- Head of a sliding rod in a positioning stage's leg; joins the rod to a cardan joint under the platform.
- Datum: the joint pin's axis, distances measured down the rod.
- Joint: block 21 mm long on a 4 × 35 mm pin. Two caps, 16 mm wide, hold the pin; each has M2 screws 14 mm along the pin and 5 mm to either side.
- Rod: 17 mm in diameter, end face at 18.5 mm, with an M4 thread on its axis, usable to 9.5 mm deep.
- A rubber buffer ring on the rod, 21 mm outside, rests against this part at 23.5 mm.
- Forces: 95 N steady, 250 N at the end stops, push or pull.
- The drive also tries to turn the rod in it with up to 45 mN·m, either way.
- Leans up to 24° on the pin.
- Dry indoor air; 900 a year.

Pull, push and twist each get their own path. An M4 screw through the web takes the pull. The rod's end, sunk 5 mm into a 17 mm seat, takes the push. Three M2 set screws round the collar stop the rod from turning, which could otherwise loosen the M4 screw.

The fork is turned from free-cutting steel, with the seat on the body's axis, then milled to two cheeks and nickel plated. The cheeks are 21.06 mm apart and 16 mm wide, like the caps, with half-round seats for the pin in their ends. The slot is 14 mm deep. Between it and the rod a web of 4.5 mm is left, spot-faced by 0.3 mm for the screw's head.

At the pin the body is 36 mm across, to carry the caps. It tapers to a 24 mm collar, which backs the whole 21 mm buffer and leaves 3.5 mm of wall for the set screws.

The model, in CadQuery:

```python
"""Upper fork."""

import cadquery as cq

PITCH = {2: 0.4, 2.5: 0.45, 3: 0.5, 4: 0.7, 6: 1, 8: 1.25}
CLEAR = {2: 2.4, 2.5: 2.9, 3: 3.4, 4: 4.5, 6: 6.6}
PIN_D = 4
BLOCK_X = 21
FORK_GAP = BLOCK_X + 0.06
CAP_W = 16
CAP_SCREW = 5
FORK_CAP_AT = 14
FORK_CAP_THREAD = 4.5
TOP_EDGE = 0.5
STRUT_D = 36
YOKE_RIM, YOKE_CONE, YOKE_L, COLLAR_D, YOKE_CROTCH, YOKE_FILLET = 3.5, 18, 23.5, 24, 14, 5
ROD_SEAT, YOKE_SPOT, YOKE_SPOT_DEPTH, GRUB_ANGLES = 5, 8, 0.3, (0, 120, 240)
GRUB_AT = YOKE_L - ROD_SEAT / 2
ROD_D = 17


def tapped(places, d, depth):
    """A blind thread, drilled two and a half pitches deeper."""
    thread = places.circle(d / 2).extrude(depth)
    drill = places.circle((d - PITCH[d]) / 2).extrude(depth + 2.5 * PITCH[d])
    return thread.union(drill)


def section(points):
    """Half the section of a turned piece from (diameter, z) points."""
    return cq.Workplane("XZ").polyline([(d / 2, z) for d, z in points]).close()


def cheeks(body, crotch, radius):
    """Cuts the end of a round body down to two cheeks, with the pin's seat and the caps' threads."""
    slot = cq.Workplane("XY").box(FORK_GAP, 2 * STRUT_D, 2 * crotch).edges("|Y").fillet(radius)
    flanks = (
        cq.Workplane("XY")
        .rarray(1, CAP_W + STRUT_D, 1, 2)
        .box(2 * STRUT_D, STRUT_D, 2 * crotch)
        .edges("|X")
        .fillet(radius)
    )
    pin = cq.Workplane("YZ").circle(PIN_D / 2).extrude(STRUT_D, both=True)
    cap_holes = cq.Workplane("XY").rarray(2 * FORK_CAP_AT, 2 * CAP_SCREW, 2, 2)
    return body.cut(slot).cut(flanks).cut(pin).cut(tapped(cap_holes, 2, FORK_CAP_THREAD))


YOKE_OUTSIDE = [(STRUT_D, 0), (STRUT_D, YOKE_RIM), (COLLAR_D, YOKE_CONE), (COLLAR_D, YOKE_L - TOP_EDGE), (COLLAR_D - 2 * TOP_EDGE, YOKE_L)]
YOKE_INSIDE = [(ROD_D + 2 * TOP_EDGE, YOKE_L), (ROD_D, YOKE_L - TOP_EDGE), (ROD_D, YOKE_L - ROD_SEAT), (CLEAR[4], YOKE_L - ROD_SEAT)]
YOKE_SCREW_AT = YOKE_CROTCH + YOKE_SPOT_DEPTH

half = section([(CLEAR[4], 0), *YOKE_OUTSIDE, *YOKE_INSIDE])
fork = half.revolve(360, (0, 0, 0), (0, 1, 0))
fork = cheeks(fork, YOKE_CROTCH, YOKE_FILLET)
fork = fork.cut(cq.Workplane("XY").circle(YOKE_SPOT / 2).extrude(YOKE_SCREW_AT))

grub = (
    cq.Workplane("YZ", origin=(COLLAR_D / 4, 0, GRUB_AT))
    .circle(2 / 2)
    .extrude(COLLAR_D / 4)
)
for angle in GRUB_ANGLES:
    fork = fork.cut(grub.rotate((0, 0, 0), (0, 0, 1), angle))

result = fork
```
